With the outer cover off, staff switch breakers while 400 V mains is live behind them. This guard must let them reach the switches and nothing else.

In mm from the middle of the box's front lower edge, y rearward, z up:

- Opening to fill: x ±201.5, z 44.5 to 296.5; the flanges round it have their inner face at y 1.5.
- Two brackets with front faces at y 40.5 and M3 threads at x ±192, z 75 and 265.
- Lower breaker row: noses x -9 to 186, 45 high about z 94.
- Upper row: noses x -29 to 186, 45 high about z 242.
- Both rows' noses reach forward to y 30.5; their shoulders are at y 48.5.
- Main breaker's nose: 70 x 50 about x -100, z 170, front at y 38.
- No gap over 6 mm. It must bear a leaning hand, and come off from the front.
- Dry room; 300 a year.

The switches lie well behind the opening, so a flat plate at their depth would leave a way round its edges. I make the guard a tray instead: the web sits at y 39 and a rim on all four sides comes forward to y 2, just behind the flanges.

The rim fits the opening with 1.5 mm at each side, 2.5 mm below and 1 mm above; its open bend corners leave under 5 mm. It also stiffens the 400 mm wide web against a leaning hand.

Each breaker row stands without gaps, so one window a row is enough. All windows leave 1 mm round the noses. The web lies 8 mm in front of the row breakers' shoulders, so it does not press on them.

The web's back rests on the brackets, and four M3 screws through 3.4 mm holes release it from the front. The material is 1.5 mm galvanised steel, laser cut and bent, and earthed through its screws.

CAD program (FreeCAD, mm):

```python
"""Dead front."""

import math

import FreeCAD as App
import Part
from FreeCAD import Vector

U, UNITS, ROWS = 44.45, 17, 10
HALF = 221.5
HEIGHT = UNITS * U - 0.8
SHEET = 1.5
LIP = 20
CLEAR = {3: 3.4, 4: 4.5, 6: 6.6, 8: 9, 10: 11}
RIM = {3: 0.35, 4: 0.5}
BOX_Z = ROWS * U


def span(middle, size):
    return middle - size / 2, middle + size / 2


def grid(us, vs):
    return [(u, v) for u in us for v in vs]


BOX_H = HEIGHT - BOX_Z - 2 * SHEET - RIM[3]
STRIP_H = 44.5
GUARD_Y = 39
GUARD_HOLES = grid((-192, 192), (75, 265))
AC_Z = 94
DC_Z = 242
POLE = 13
PE_W = 20
NOSE_H = 45
ROW_X = -9  # where the breakers of both rows begin
ROW_END = ROW_X + 15 * POLE
MAIN_X = -100
MAIN_Z = 170


def channel(direction, across, up, t):
    """Section of a sheet with both sides folded down, its bends of inner radius t."""
    (a, b), (low, top) = across, up
    r = 2 * t
    k = math.sqrt(0.5)

    def at(u, v):
        return direction * u + Vector(0, v, 0)

    def line(p, q):
        return Part.LineSegment(at(*p), at(*q)).toShape()

    def arc(p, m, q):
        return Part.Arc(at(*p), at(*m), at(*q)).toShape()

    left, right, v = a + r, b - r, top - r  # centres of the bends
    edges = [
        line((a, low), (a, v)),
        arc((a, v), (left - r * k, v + r * k), (left, top)),
        line((left, top), (right, top)),
        arc((right, top), (right + r * k, v + r * k), (b, v)),
        line((b, v), (b, low)),
        line((b, low), (b - t, low)),
        line((b - t, low), (b - t, v)),
        arc((b - t, v), (right + t * k, v + t * k), (right, top - t)),
        line((right, top - t), (left, top - t)),
        arc((left, top - t), (left - t * k, v + t * k), (a + t, v)),
        line((a + t, v), (a + t, low)),
        line((a + t, low), (a, low)),
    ]
    return Part.Face(Part.Wire(edges))


def window(middle_x, middle_z, width, height):
    corner = Vector(middle_x - width / 2, GUARD_Y, middle_z - height / 2)
    return Part.makeBox(width, SHEET, height, corner)


x = span(0, 2 * (HALF - LIP) - 3)
y = (2, GUARD_Y + SHEET)
z = (STRIP_H + 2.5, BOX_H - 11.5)
bend = 2 * SHEET

# each pair of walls stops short of the other pair's bends
sides = (
    channel(Vector(1, 0, 0), x, y, SHEET)
    .translated(Vector(0, 0, z[0] + bend))
    .extrude(Vector(0, 0, z[1] - z[0] - 2 * bend))
)
ends = (
    channel(Vector(0, 0, 1), z, y, SHEET)
    .translated(Vector(x[0] + bend, 0, 0))
    .extrude(Vector(x[1] - x[0] - 2 * bend, 0, 0))
)
guard = sides.fuse(ends).removeSplitter()

openings = []
for left, row_z in ((ROW_X, AC_Z), (ROW_X - PE_W, DC_Z)):
    openings.append(
        window((left + ROW_END) / 2, row_z, ROW_END - left + 2, NOSE_H + 2)
    )

openings.append(window(MAIN_X, MAIN_Z, 72, 52))
for hole_x, hole_z in GUARD_HOLES:
    openings.append(
        Part.makeCylinder(
            CLEAR[3] / 2, SHEET, Vector(hole_x, GUARD_Y, hole_z), Vector(0, 1, 0)
        )
    )

guard = guard.cut(openings).removeSplitter()

result = guard
Part.show(result)
```
